This beam is the backbone of a carrier from which a heavy leg form hangs and rolls. One a year, indoors.

Distances are from its foot-end face. A steel strap lies along its top, held by M8 bolts at 35 and 650. A hanger with an M16 end comes down through the strap at 540 and reaches 28 into the beam. A small saddle is screwed to the underside at 554, M6. An upright arm bolts to the foot-end face with two M8 screws, 18 and 38 below the top.

At 705 a hip stud passes up through the beam. It has an 18 mm shank, a 30 mm flange below with a 2 mm fillet and a 0.5 mm chamfer at its rim, and a nut above the strap that pulls with 40 kN. The beam alone must locate it. In each roll the bed bends the stud with about 100 N m, to and fro.

The hip stud is the hard case. It brings 100 N m, to and fro, and a 40 kN clamp. So its hole is reamed to 18 mm through the full height, and the shank can't rock. The lower mouth is opened to 22.5 mm to clear the stud's fillet. The flange then presses on the ring that is left, from 22.5 to 29 mm across, with about 150 MPa, well under the yield of S355.

The section is 30 wide and 50 high: the width matches the flange, and the height gives the shank a long seat. Sawn to 740 mm, the beam runs 35 mm past the stud.

The other joints are tapped holes. The hanger's M16 thread is 31 deep for its 28 mm end, and the arm's two M8 threads are in the end face. All are marked out and drilled, as one beam a year doesn't pay for jigs, and the beam is enamelled.

The model, in build123d:

```python
"""Beam. It lies along y, with its foot-end face on y = 0 and its mid-height on z = 0. The constants count y from the hanger, and z from the axis on which the form rolls, above the beam."""

import math
from typing import NamedTuple
from build123d import *

PY = (0, 1, 0)
PZ = (0, 0, 1)
NZ = (0, 0, -1)
COARSE = {4: 0.7, 5: 0.8, 6: 1, 8: 1.25, 10: 1.5, 12: 1.75, 16: 2}
EDGE = 0.5  # lead-in on turned edges and at the mouths of tapped and reamed holes


class Drilling(NamedTuple):
    """A hole. depth is that of the full diameter; thread is the tapped length, sink the mouth's diameter, overrun how far the tap goes past an open end; a flat one is bored to a flat floor."""
    at: tuple
    along: tuple
    d: float
    depth: float
    thread: float = 0
    pitch: float = 0
    ream: bool = False
    sink: float = 0
    overrun: float = 0
    flat: bool = False

    @property
    def core(self):
        """The stock drill that makes it."""
        d = self.d - self.pitch - (0.3 if self.ream else 0)
        return round(d, 1) if d <= 13 else math.ceil(d * 2 - 1e-6) / 2 - (0.5 if self.ream else 0)


def tapped(at, along, d, length, pitch=0, depth=0):
    pitch = pitch or COARSE[d]
    return Drilling(at, along, d, depth or math.ceil(length + 3 * pitch), length, pitch, sink=d + 2 * EDGE)


def reamed(at, along, d, depth):
    return Drilling(at, along, d, depth, ream=True, sink=d + 2 * EDGE)


class Bar(NamedTuple):
    """A sawn length of stock, from 0 along its axis."""
    axis: str
    section: dict
    length: float
    holes: list = []


def oblong(x0, x1, y0, y1, r=0):
    return [(x0, y0, r), (x1, y0, r), (x1, y1, r), (x0, y1, r)]


PRESS_Y = (0, 525)
STRAP_TOP = -111
STRAP_T = 15
BEAM_W = 30
BEAM_H = 50
BEAM_TOP = STRAP_TOP - STRAP_T
BEAM_Z = BEAM_TOP - BEAM_H
ARM_Y = -540
BEAM_END = 200
HIP_Y = 165
LINK_Y, STRAP_SCREW_Y = PRESS_Y, (-505, 110)
ARM_SCREW_Z = (BEAM_Z + 12, BEAM_Z + 32)
SHANK = 18  # the hip stud bends on a plain shank in a reamed hole; the beam alone locates it
SHANK_FILLET = 2
BEAM = Bar("Y", {"type": "rect", "w": BEAM_H, "h": BEAM_W}, BEAM_END - ARM_Y,
           [tapped((0, y - ARM_Y, BEAM_H / 2), NZ, 8, 17) for y in STRAP_SCREW_Y] + [tapped((0, LINK_Y[0] - ARM_Y, BEAM_H / 2), NZ, 16, 31)]
           + [reamed((0, HIP_Y - ARM_Y, -BEAM_H / 2), PZ, SHANK, BEAM_H + 2)._replace(sink=SHANK + 2 * SHANK_FILLET + 0.5)]
           + [tapped((0, LINK_Y[0] + 14 - ARM_Y, -BEAM_H / 2), PZ, 6, 12)] + [tapped((0, 0, z - BEAM_Z - BEAM_H / 2), PY, 8, 17) for z in ARM_SCREW_Z])
ALONG = {"X": Plane.YZ, "Y": Plane.ZX, "Z": Plane.XY}
CUT = Mode.SUBTRACT


def sketch(corners):
    """A face on z = 0 through corners (x, y) or (x, y, radius)."""
    face = Face(Wire.make_polygon([c[:2] for c in corners]))
    face = face if face.normal_at().Z > 0 else -face
    for x, y, r in (c for c in corners if len(c) > 2 and c[2]):
        face = face.fillet_2d(r, [face.vertices().sort_by_distance((x, y, 0))[0]])
    return face


def disc(d):
    return Face(Wire.make_circle(d / 2))


def stock(bar):
    """The section of a sawn bar, at its start."""
    s = bar.section
    w, h, t, r = (s.get(key, 0) for key in ("w", "h", "wall", "r"))
    if s["type"] == "round":
        face = disc(s["d"])
    elif s["type"] == "angle":
        face = sketch([(0, 0), (w, 0), (w, t), (t, t), (t, h), (0, h)])
    elif s["type"] == "channel":
        face = sketch([(-w / 2, 0), (w / 2, 0), (w / 2, h), (w / 2 - t, h), (w / 2 - t, t), (t - w / 2, t), (t - w / 2, h), (-w / 2, h)])
    else:
        face = sketch(oblong(-w / 2, w / 2, -h / 2, h / 2, r))
        if s["type"] == "box":
            face = Face(face.outer_wire(), [sketch(oblong(t - w / 2, w / 2 - t, t - h / 2, h / 2 - t, r - t)).outer_wire()])
    return ALONG[bar.axis] * face


def spin(points, at=(0, 0, 0), along=PZ, mode=Mode.ADD):
    """Revolves the outline (radius, height) about a line."""
    add(Plane(at, z_dir=along) * Solid.revolve(Face(Wire.make_polygon([(r, 0, z) for r, z in points])), 360, Axis.Z), mode=mode)


def drill(holes):
    """Each hole with its mouth, its thread at the major diameter, and the drill's point."""
    for h in holes:
        r, core = h.d / 2, (h.core if h.thread else h.d) / 2
        mouth = [(h.sink / 2, 0), (r, h.sink / 2 - r)] if h.sink else [(r, 0)]
        thread = [(r, h.thread), (core, h.thread)] if h.thread else []
        spin([(0, 0), *mouth, *thread, (core, h.depth), (0, h.depth + core * math.tan(math.radians(31)) * (not h.flat))], h.at, h.along, CUT)


bar = BEAM

with BuildPart() as part:
    extrude(stock(bar), bar.length, dir=ALONG[bar.axis].z_dir)
    drill(bar.holes)

result = part.part
```
